A crane pulls its cable trolley along by a 12 mm steel pin, 80 mm long, and this part holds the pin. It stands on a flat steel plate, with the pin's axis level and 210 mm above it. The pin points outward, square to the travel, and must pass through a trolley plate that hangs 40 mm outside the base plate's edge. The trolley's cable saddle begins 10 mm outside that edge, and fixed arms cross overhead 275 mm above the plate. Allow 100 N of pull along the travel, either way, in damp air. Ten are needed a year.

A length of 40 × 10 mm flat bar in mild steel does this job, sawn to 230 mm and welded upright on the plate. The 40 mm side lies along the travel, because that is how the pin pulls. At the foot, 100 N × 210 mm over a section modulus of 2670 mm³ gives 8 MPa; turned the other way, the same bar would see four times as much.

Being only 10 mm thick, the post can stand close to the plate's edge, clear of the saddle, and leave most of the pin to reach through the trolley. The top ends 20 mm above the pin's axis and 45 mm under the arms. The hole is reamed to 12 mm so that the pin presses in and needs no other fixing.

The part in build123d (millimetres):

```python
"""Tow post."""

from build123d import *

GIRDER_H = 200
GIRDER_Z = 2625
GIRDER_TOP = GIRDER_Z + GIRDER_H
PLATE_T = 20
TOW_W = 40
TOW_T = 10
TOW_Z = 3055
TOW_PIN_D = 12


def holes(d, points, plane=Plane.XY):
    """Holes right through, square to the plane."""
    with Locations(plane), Locations(*points):
        Hole(d / 2)


def outline(points, radius=0):
    """A closed sketch through the points, which faces up."""
    turning = sum(a[0] * b[1] - a[1] * b[0] for a, b in zip(points, [*points[1:], points[0]]))
    with BuildSketch() as sketch:
        Polygon(*(points if turning > 0 else points[::-1]), align=None)
        if radius:
            fillet(sketch.vertices(), radius)
    return sketch.sketch


def oblong(x0, x1, y0, y1, radius=0):
    return outline([(x0, y0), (x1, y0), (x1, y1), (x0, y1)], radius)


def centred(width, height, radius=0):
    return oblong(-width / 2, width / 2, -height / 2, height / 2, radius)


with BuildPart() as post:
    extrude(centred(TOW_T, TOW_W), TOW_Z + TOW_W / 2 - GIRDER_TOP - PLATE_T)
    holes(TOW_PIN_D, [(0, TOW_Z - GIRDER_TOP - PLATE_T)], Plane.YZ)

result = post.part
```
